- One flank of a welded module that carries a roller lane on a vehicle.
- Datum: x from the vehicle's middle, y from its centreline, z from the seat on the frame rail.
- Seat: M10 bolts at x = 60 and 350 and an 8 mm dowel at x = 210, all at y = 335. Two M5 screws come from below at x = 40 and 280, y = 367. The body falls away beyond y = 378.
- Cross members 855 mm long are welded between the flanks, up to the rollers.
- A sloping end sheet runs from x = 468 at the seat to 650 at z = 173; an end wall fills x = 610 to 650 above z = 221. The next module starts at x = 0.
- Outermost roller: 50 mm across, axis y = 381, z = 283.5, from x = 123. Fingers must not be drawn in.
- A cover stands on the flank up to x = 120.
- Load: 1.25 kN down. 40 a year.

The flank must step from a foot at y = 335 out to cross members that end at 427.5, so one folded sheet does it: foot, flare, upright skirt. It is 2.5 mm S235, laser-cut, brushed and folded, then welded into the module.

The foot ends at y = 378, where the body falls away. The flare reaches y = 430 at z = 158.5, and the skirt rises to 278.5. The end is cut to the slope of the end sheet, which is welded to it and helps the flare carry the outboard load.

Along the roller the top edge turns in to y = 410. The roller's surface is at 406, so 4 mm remain, too little for a finger. The ledge starts at x = 125, beside the cover.

The dowel hole is round, 8.3 mm, and locates the module; bolt holes are 12 mm. The two M5 points get clinch nuts, as loose ones would be hard to hold inside the finished module.

The model, in CadQuery:

```python
"""Pedestal side A. z counts from the floor; the seat lies at FOOT_Z, 426.5."""

import math
import cadquery as cq

BODY_Y = 403
ROOF_Z = 428
SHOULDER = 25
SKIN, SEAM = 1.5, 0.5  # the body's cover sheet; half the gap between two modules, and the gap to the end wall
FOOT_Z = ROOF_Z - SKIN
FOOT_NUTS, FOOT_NUT_Y = (40, 280), 367  # clinch nuts in the foot
TUBE = 40
RAIL_Y = 335
DECK_BOLTS = (60, 350)
DECK_DOWEL = 210
DOWEL_D = 8
DECK_X = 650
DECK_Y = 430
FOOT_X, FOOT_Y = 468, BODY_Y - SHOULDER  # where the pedestal stands on the body
FOOT_IN = RAIL_Y - TUBE / 2
KINK_Z, BAND_Z, WALL_Z, SKIRT_Z = 585, 600, 648, 705  # side turns upright, end turns upright, underside of the end wall, top of the side
DECK_T, WALL_W = 2.5, 40
LEDGE_X, LEDGE_Y = 125, 410  # the skirt turns in to 4 from the outer roller, and leaves no nip
WALL_X = DECK_X - WALL_W
EDGE_BREAK, FINGER_D = 0.3, 10  # cut sheet edges that a hand meets are brushed off before folding; smaller holes take screws and clinch nuts, and stay square


def cut_edges(sheet):
    """The laser-cut edges of both faces of a folded sheet, but for those of its small holes."""
    # every fold runs along x, and each face of the sheet borders on one
    smooth = [
        edge
        for edge in sheet.faces("%CYLINDER").edges().vals()
        if edge.BoundingBox().ylen < 0.1 and edge.BoundingBox().zlen < 0.1
    ]

    def is_smooth(edge):
        return any(edge.isSame(other) for other in smooth)

    skin = [face for face in sheet.faces().vals() if any(is_smooth(edge) for edge in face.Edges())]
    return [
        edge
        for face in skin
        for edge in face.Edges()
        if not is_smooth(edge) and not (edge.IsClosed() and edge.Length() < math.pi * FINGER_D)
    ]


CLINCH = {4: (5.4, 7.9, 2), 5: (6.4, 8.7, 2), 6: (8.75, 11, 4)}  # hole, body and height of a clinch nut

section = (
    cq.Sketch()
    .polygon([(FOOT_IN, FOOT_Z), (FOOT_Y, FOOT_Z), (DECK_Y, KINK_Z), (DECK_Y, SKIRT_Z), (FOOT_IN, SKIRT_Z), (FOOT_IN, FOOT_Z)])
    .vertices(
        cq.selectors.NearestToPointSelector((FOOT_Y, FOOT_Z, 0))
        + cq.selectors.NearestToPointSelector((DECK_Y, KINK_Z, 0))
    )
    .fillet(2 * DECK_T)
    .reset()
)
end_view = (
    cq.Workplane("XZ")
    .polyline([
        (SEAM, FOOT_Z), (FOOT_X, FOOT_Z), (DECK_X, BAND_Z), (DECK_X, WALL_Z),
        (WALL_X - SEAM, WALL_Z), (WALL_X - SEAM, SKIRT_Z), (SEAM, SKIRT_Z),
    ])
    .close()
    .extrude(DECK_Y + 1, both=True)
)
hull = cq.Workplane("YZ").placeSketch(section).extrude(DECK_X).intersect(end_view)

plates = [
    face.thicken(-DECK_T)
    for face in hull.faces().vals()
    if face.normalAt().y > 0.1 or face.normalAt().z < -0.99
]
side = cq.Workplane().newObject(plates).combine()
side = side.cut(
    cq.Workplane()
    .box(DECK_X, 4 * DECK_T, 6 * DECK_T, centered=(False, True, True))
    .translate((LEDGE_X - DECK_T, DECK_Y, SKIRT_Z))
)

ledge = (
    cq.Workplane("YZ", origin=(LEDGE_X, 0, 0))
    .moveTo(DECK_Y, SKIRT_Z - 4 * DECK_T)
    .lineTo(DECK_Y, SKIRT_Z - 2 * DECK_T)
    .tangentArcPoint((DECK_Y - 2 * DECK_T, SKIRT_Z), relative=False)
    .lineTo(LEDGE_Y, SKIRT_Z)
    .lineTo(LEDGE_Y, SKIRT_Z - DECK_T)
    .lineTo(DECK_Y - 2 * DECK_T, SKIRT_Z - DECK_T)
    .tangentArcPoint((DECK_Y - DECK_T, SKIRT_Z - 2 * DECK_T), relative=False)
    .lineTo(DECK_Y - DECK_T, SKIRT_Z - 4 * DECK_T)
    .close()
    .extrude(WALL_X - SEAM - LEDGE_X)
)
side = side.union(ledge)

holes = (
    cq.Workplane("XY", origin=(0, 0, FOOT_Z))
    .pushPoints([(x, RAIL_Y) for x in DECK_BOLTS])
    .circle(12 / 2)
    .pushPoints([(x, FOOT_NUT_Y) for x in FOOT_NUTS])
    .circle(CLINCH[5][0] / 2)
    .pushPoints([(DECK_DOWEL, RAIL_Y)])
    .circle((DOWEL_D + 0.3) / 2)
    .extrude(DECK_T)
)
side = side.cut(holes)

brushed = [
    edge
    for edge in cut_edges(side)
    if edge.positionAt(0.5).x < FOOT_X or not KINK_Z - DECK_T < edge.positionAt(0.5).z < BAND_Z
]  # left off between kink and band
side = side.newObject(brushed).chamfer(EDGE_BREAK)

result = side
```
